This piece adds lift on the starboard side of an underwater vehicle's deck, below a float.

Datum: deck's top face; x outboard from the vehicle's middle, y aft from the deck's front edge.

- Lift in fresh water: at least 4 N, down to 150 m.
- M5 threaded inserts, flush in the deck and 10 mm long: x = 152, y = 140 and x = 112, y = 243.
- Ahead: a motor can that reaches back to y = 120.
- Behind: the next lift piece, from y = 266.
- Inboard: the feet of a lifting frame, out to x = 95.
- Outboard: the deck's edge at x = 179.
- Above: the float's underside, 67 mm over the deck.
- Hands and tether rub along the top.
- 60 a year.

At 150 m a soft foam would shrink and lose its lift. I use rigid subsea PVC foam of 200 kg/m³, a grade that works to 190 m, and mill it from a slab.

The block is 60 mm high, which leaves 7 mm under the float. In plan it is an L: 81 mm wide for the first 80 mm, then 59 mm wide for another 62 mm. It stands 1 mm behind the motor can, 2 mm from the lifting frame's feet and 3 mm ahead of the next piece. About 590 cm³ remains after all cuts, and 590 × 0.8 g gives 4.6 N of lift.

Two M5 bolts hold it. Their heads sit in 16 mm pockets, with 44 mm of foam beneath, so nothing stands proud to catch the tether. The top edges are rounded to 5 mm for the same reason. A shallow tapered recess, 6 mm deep, runs along the outboard face.

The part in FreeCAD (millimetres):

```python
"""Starboard mid block. x runs to port here, so the block lies at negative x: the brief's x = 152 is -152."""

import FreeCAD as App
import Part
from FreeCAD import Vector

BLOCK_H, BLOCK_OUT, BLOCK_R = 60, 178, 5
MID_BLOCK = (121, 201)
MID_BLOCK_IN, MID_BLOCK_TAIL = 97, (156, 263)
BLOCK_BOLTS = ((152, 140), (112, 243))
BOLT_SEAT = 44  # foam left under a block's bolt
CLEAR = 5.5  # M5
BOLT_POCKET = 16


def prism(points, along):
    """The closed polygon through the points, extruded."""
    return Part.Face(Part.makePolygon(points + points[:1])).extrude(along)


def block_plan():
    """The corners as (x, y, corner radius)."""
    a, b = MID_BLOCK
    tail_x, tail_y = MID_BLOCK_TAIL
    return [
        (MID_BLOCK_IN, a, 7),
        (BLOCK_OUT, a, 7),
        (BLOCK_OUT, b, 7),
        (tail_x, b, 11),
        (tail_x, tail_y, 7),
        (MID_BLOCK_IN, tail_y, 7),
    ]


def foam_block():
    """Rigid subsea PVC foam of 200 kg/m3 (grade HCP 30: it works to 190 m and crushes at 300), named foam here"""
    plan = block_plan()
    block = prism([Vector(x, y, 0) for x, y, _ in plan], Vector(0, 0, BLOCK_H))
    for radius in (7, 11):
        middles = [Vector(x, y, BLOCK_H / 2) for x, y, r in plan if r == radius]
        corners = [e for e in block.Edges if any(e.CenterOfMass.distanceToPoint(m) < 0.01 for m in middles)]
        block = block.makeFillet(radius, corners)
    top = [e for e in block.Edges if e.CenterOfMass.z > BLOCK_H - 0.01]
    block = block.makeFillet(BLOCK_R, top)
    for x, y in BLOCK_BOLTS:
        block = block.cut(Part.makeCylinder(CLEAR / 2, BLOCK_H, Vector(x, y, 0)))
        block = block.cut(Part.makeCylinder(BOLT_POCKET / 2, BLOCK_H, Vector(x, y, BOLT_SEAT)))
    return block


WEDGE, WEDGE_DEPTH = ((MID_BLOCK[0] - 8, 13), (MID_BLOCK[1] + 8, 26), (MID_BLOCK[1] + 8, 31.5), (MID_BLOCK[0] - 8, 30)), 6


def make_port_mid_block():
    wedge = prism([Vector(BLOCK_OUT, y, z) for y, z in WEDGE], Vector(-WEDGE_DEPTH, 0, 0))
    return foam_block().cut(wedge)


result = make_port_mid_block().mirror(Vector(0, 0, 0), Vector(1, 0, 0))
Part.show(result)
```
